A telescope focuses by sliding its secondary mirror, and this part is the slide. It runs in two linear ball bearings for a 12 mm shaft, each 28 mm long, end to end in a 56 mm hub. At one end an M6 screw fixes a plate that carries the mirror; at the other a motor's lead screw ends in an M4 stud 8 mm long. The travel is 10 mm each way, and the plate must stay 2 mm clear of the hub. The moving load is 1.9 kg, centred about 20 mm beyond the shaft's end, and with the tube near the horizon it hangs sideways. Dew settles on everything up there. Five a year.

Balls run straight on this surface, so it must be hard, ground and free of rust: 420 stainless, turned, hardened and ground to 11.99 mm.

The length follows from the travel. At mid-travel the plate stands 10 + 2 mm from the hub; add the hub's 56 mm and another 10 mm, and the shaft is 78 mm long. Fully out, its far end is then flush with the hub, so both bearings stay filled.

Fully out, the load sits 42 mm from the hub's face: 19 N x 42 mm over a section modulus of 170 mm³ is 5 MPa. Twelve millimetres is ample.

The ends are tapped before hardening, M6 by 12 mm for the plate and M4 by 10 mm for the stud, which leaves 2 mm spare. A 0.5 mm lead-in at each end spares the bearings' seals.

The part in CadQuery (millimetres):

```python
"""Focus shaft."""

import cadquery as cq

PITCH = {3: 0.5, 4: 0.7, 5: 0.8, 6: 1, 8: 1.25, 10: 1.5, 12: 1.75, 16: 2, 20: 2.5}
LEAD_IN = 0.5
SNUG = 0.01


def tapped(size, thread):
    """A tapped hole going up from the origin, to be cut; it ends in the drill's point."""
    d = size - PITCH[size]
    depth = thread + 3 * PITCH[size]
    return (
        cq.Workplane("XZ")
        .polyline([
            (0, 0),
            (size / 2, 0),
            (size / 2, thread),
            (d / 2, thread),
            (d / 2, depth),
            (0, depth + 0.3 * d),
        ])
        .close()
        .revolve(360, (0, 0), (0, 1))
    )


SPIDER_SPAN = (-1010, -1066)
FOCUS_TRAVEL = 10
FOCUS_BEARING = (12, 19, 28)
TILT_AT = SPIDER_SPAN[0] + FOCUS_TRAVEL + 2
FOCUS_SHAFT_END = TILT_AT - SPIDER_SPAN[1] + FOCUS_TRAVEL

result = (
    cq.Workplane("XY")
    .circle((FOCUS_BEARING[0] - SNUG) / 2)
    .extrude(FOCUS_SHAFT_END)
    .faces("<Z or >Z")
    .edges()
    .chamfer(LEAD_IN)
    .cut(tapped(6, 12))
    .cut(tapped(4, 10).rotate((0, 0, 0), (1, 0, 0), 180).translate((0, 0, FOCUS_SHAFT_END)))
)
```
